The cap closes the top of a drone's outrunner motor and joins its magnet ring, shaft and propeller. Heights are in mm from the face that rests on the upper bearing's shim.

- Magnet ring: steel, 70 mm outside, 67 mm bore, top edge at -0.5. The magnets inside it start at -4.
- The fixed windings reach up to -2, within a 60 mm circle.
- Shaft: 6.03 mm in the cap and 6 mm below it, pressed in from above until its shoulder lies at 7.8, with a 3 mm wide locking groove centred at 5. Its thinner end centres the propeller above.
- Propeller hub: sits at 8 on a flat face, held by two M3 screws 12 mm apart that reach 5 mm in.
- It passes 1.0 N m from ring to propeller and 42 N of thrust to the shaft, at up to 5,000 rpm.
- The windings are cooled by air that passes through the motor.
- 400 a year; dust and dew.

Ring, shaft and propeller must run true to one another, so this is a turned part. The spigot for the ring and the shaft's bore can be cut in one chucking. The spigot measures 66.96 mm, which leaves 0.04 mm for adhesive, and it ends 0.5 mm above the magnets.

A 2.5 mm web joins rim and boss. Six windows, from 13 to 26 mm radius, let the cooling air through and leave spokes 6 mm wide. At 1.0 N m each spoke passes only about 6 N at its outer end. The web's underside lies flush with the shim face, so it clears the windings by 2 mm.

The boss is 20 mm across and carries the propeller's face. Its two M3 threads run the full 8 mm and leave 1.5 mm of metal beside the pressed shaft, which is why I choose 7075. A third M3 hole from the side takes the set screw that enters the shaft's groove.

The model, in CadQuery:

```python
"""Bell cap. The brief's zero, the face on the shim, lies at z = 30.5 here."""

import cadquery as cq
from math import asin, cos, degrees, radians, sin

BEARING_BORE = 6
BELL_D = 70
RING_BORE = 67
BELL_Z = 30
BELL_WEB = 30.5
BELL_TOP = 33
BELL_BEVEL = 2
BELL_SPIGOT = 3
BELL_BOSS, PROP_SEAT, GRUB_Z = 20, 38.5, 35.5
VENTS, VENT_IN, VENT_OUT, SPOKE, VENT_CORNER = 6, 13, 26, 6, 2.5
PROP_SCREWS = 12


def polar(r, angle):
    return r * cos(radians(angle)), r * sin(radians(angle))


PROP_HOLES = [(0, s * PROP_SCREWS / 2) for s in (-1, 1)]

GLUE_GAP = 0.04
LEAD_IN = 0.3
BELL_INSIDE = RING_BORE - 3


def vent():
    """One of the bell's cooling windows, between two spokes."""
    a_in = 180 / VENTS - degrees(asin(SPOKE / 2 / VENT_IN))
    a_out = 180 / VENTS - degrees(asin(SPOKE / 2 / VENT_OUT))
    return (
        cq.Workplane("XY", origin=(0, 0, BELL_WEB))
        .moveTo(*polar(VENT_IN, -a_in))
        .lineTo(*polar(VENT_OUT, -a_out))
        .threePointArc((VENT_OUT, 0), polar(VENT_OUT, a_out))
        .lineTo(*polar(VENT_IN, a_in))
        .threePointArc((VENT_IN, 0), polar(VENT_IN, -a_in))
        .close()
        .extrude(BELL_TOP - BELL_WEB)
        .edges("|Z")
        .fillet(VENT_CORNER)
    )


r, spigot, rim = BELL_D / 2, (RING_BORE - GLUE_GAP) / 2, BELL_Z - BELL_SPIGOT
cap = (
    cq.Workplane("XZ")
    .polyline([
        (BEARING_BORE / 2, BELL_WEB),
        (BELL_INSIDE / 2, BELL_WEB),
        (BELL_INSIDE / 2, rim),
        (spigot - LEAD_IN, rim),
        (spigot, rim + LEAD_IN),
        (spigot, BELL_Z),
        (r, BELL_Z),
        (r, BELL_TOP - BELL_BEVEL),
        (r - BELL_BEVEL, BELL_TOP),
        (BELL_BOSS / 2, BELL_TOP),
        (BELL_BOSS / 2, PROP_SEAT - LEAD_IN),
        (BELL_BOSS / 2 - LEAD_IN, PROP_SEAT),
        (BEARING_BORE / 2 + LEAD_IN, PROP_SEAT),
        (BEARING_BORE / 2, PROP_SEAT - LEAD_IN),
    ])
    .close()
    .revolve(360, (0, 0, 0), (0, 1, 0))
)

window = vent()
for k in range(VENTS):
    cap = cap.cut(window.rotate((0, 0, 0), (0, 0, 1), k * 360 / VENTS))

prop_holes = (
    cq.Workplane("XY", origin=(0, 0, BELL_WEB))
    .pushPoints(PROP_HOLES)
    .circle(3 / 2)
    .extrude(PROP_SEAT - BELL_WEB)
)
grub_hole = cq.Workplane("YZ").center(0, GRUB_Z).circle(3 / 2).extrude(BELL_BOSS / 2)

result = cap.cut(prop_holes).cut(grub_hole)
```
